- Magnetic core for the three-phase winding of a 16-pole alternator, 30,000 a year.
- The rotor is 72 mm across and turns inside with a 0.5 mm gap. Its magnets give about 0.9 T there, at 533 Hz at 4,000 rpm and 880 Hz at top speed.
- Winding: one slot per pole and phase. Each slot takes 32 strands of 0.91 mm wire, laid in from the bore. The copper may fill half of the slot inside a 0.2 mm liner and behind a 0.5 mm wedge.
- Two housings clamp the core between shoulders 21 mm apart. Each centres it in a 113 mm spigot, 2 mm deep.
- Three M5 clamping bolts pass at 59.5 mm radius, 120° apart.
- The 17 mm between the housings is open to dusty air.
- The rotor's sheets, 66.2 mm across, should come from the same strip.

Sixteen poles and three phases, with one slot each, make 48 slots. At up to 880 Hz solid steel would overheat with eddy currents, so the core is a stack of 60 stamped sheets, 0.35 mm thick.

- **Teeth are 2.2 mm wide and parallel.** The tooth pitch at the bore is π × 73 / 48 = 4.78 mm, so a tooth carries 0.9 × 4.78 / 2.2 = 1.95 T. That is near saturation, and narrower teeth would lose flux.
- **Slots reach 53 mm radius.** Inside the liner this leaves about 41.7 mm², twice the 20.8 mm² of copper.
- **Slot mouths are 1.3 mm,** which lets a 0.91 mm strand through.
- **The 73 mm bore** gives the running gap, and its punched-out middle is large enough for the 66.2 mm rotor sheet.
- **Eight welded seams** hold the stack. Their beads lie about 0.3 mm below the outside, clear of the spigots.
- **The outside is ground to 112.95 mm,** 0.05 mm under the spigots, and clears the bolts by 0.5 mm. Paint covers only the open band.

Twelve shallow grooves also run along the outside.

CAD program (FreeCAD, mm):

```python
"""Stator core."""

import math
import FreeCAD as App
import Part
from FreeCAD import Vector

SPIGOT_D = 113
CORE_D = SPIGOT_D - 0.05
CORE_LENGTH = 21
GROOVES, GROOVE_WIDTH, GROOVE_DEPTH = 12, 6, 1.5
WELDS, WELD_ANGLE, WELD_WIDTH, WELD_DEPTH = 8, 8.5, 6, 1.1
BORE_D = 73
SLOTS = 48
TOOTH_WIDTH = 2.2
SLOT_MOUTH = 1.3
SLOT_TOP_R, SLOT_FLOOR_R = 39.8, 53  # the deep, narrow mouths add to the reactance


def tan(degrees):
    return math.tan(math.radians(degrees))


def polar(radius, angle):
    return radius * math.cos(math.radians(angle)), radius * math.sin(math.radians(angle))


def outline(corners):
    """A closed face through corners (x, y); a third number rounds that corner."""
    points = [Vector(c[0], c[1], 0) for c in corners]
    runs = []
    for i, corner in enumerate(corners):
        point = points[i]
        if len(corner) == 2:
            runs.append([point])
            continue
        radius = corner[2]
        back = (points[i - 1] - point).normalize()
        ahead = (points[(i + 1) % len(points)] - point).normalize()
        half = back.getAngle(ahead) / 2
        length = radius / math.tan(half)
        middle = point + (back + ahead).normalize() * (radius / math.sin(half) - radius)
        runs.append([point + back * length, middle, point + ahead * length])
    edges = []
    for run, following in zip(runs, runs[1:] + runs[:1]):
        if len(run) == 3:
            edges.append(Part.Arc(*run).toShape())
        edges.append(Part.makeLine(run[-1], following[0]))
    return Part.Face(Part.Wire(edges))


def slot(start):
    """A round-bottomed slot along x between parallel-sided teeth, from radius start outward."""
    half = 180 / SLOTS
    sine = math.sin(math.radians(half))
    centre = (SLOT_FLOOR_R + TOOTH_WIDTH / 2) / (1 + sine)
    dx, dy = polar(SLOT_FLOOR_R - centre, 90 + half)
    mouth = dy - (centre + dx - start) * tan(half)
    upper, lower = Vector(centre + dx, dy, 0), Vector(centre + dx, -dy, 0)
    sides = Part.makePolygon([upper, Vector(start, mouth, 0), Vector(start, -mouth, 0), lower])
    floor = Part.Arc(lower, Vector(SLOT_FLOOR_R, 0, 0), upper).toShape()
    return Part.Face(Part.Wire(sides.Edges + [floor]))


def disc(radius):
    return Part.Face(Part.Wire(Part.makeCircle(radius)))


def around(face, count, start=0):
    """Copies of a face, evenly spaced about the z axis from the angle start."""
    return [face.rotated(Vector(0, 0, 0), Vector(0, 0, 1), start + i * 360 / count) for i in range(count)]


stock = 0

r, groove, weld = CORE_D / 2, GROOVE_WIDTH / 2, WELD_WIDTH / 2
notch = outline([(r + 1, -groove - 0.6), (r - GROOVE_DEPTH, 1 - groove, 1), (r - GROOVE_DEPTH, groove - 1, 1), (r + 1, groove + 0.6)])
seam = outline([(r + 1, -weld - 0.7), (r - WELD_DEPTH - 0.3, 1 - weld, 0.7), (r + 0.1, 0, 1.5), (r - WELD_DEPTH - 0.3, weld - 1, 0.7), (r + 1, weld + 0.7)])

mouth_length = 3 * (SLOT_TOP_R - BORE_D / 2)
mouth = Part.makePlane(mouth_length, SLOT_MOUTH, Vector(BORE_D / 2 - mouth_length / 2, -SLOT_MOUTH / 2, 0))
# the bore's circle starts in a slot mouth, so that no tooth tip is split
bore = disc(BORE_D / 2).rotated(Vector(0, 0, 0), Vector(0, 0, 1), 180 / SLOTS)

section = disc(r + stock).cut(bore)
section = section.cut(around(slot(SLOT_TOP_R), SLOTS, 180 / SLOTS))
section = section.cut(around(mouth, SLOTS, 180 / SLOTS))
section = section.cut(around(notch, GROOVES))
section = section.cut(around(seam, WELDS, WELD_ANGLE))  # the stack is welded along a bead in each seam

result = section.extrude(Vector(0, 0, CORE_LENGTH))
Part.show(result)
```
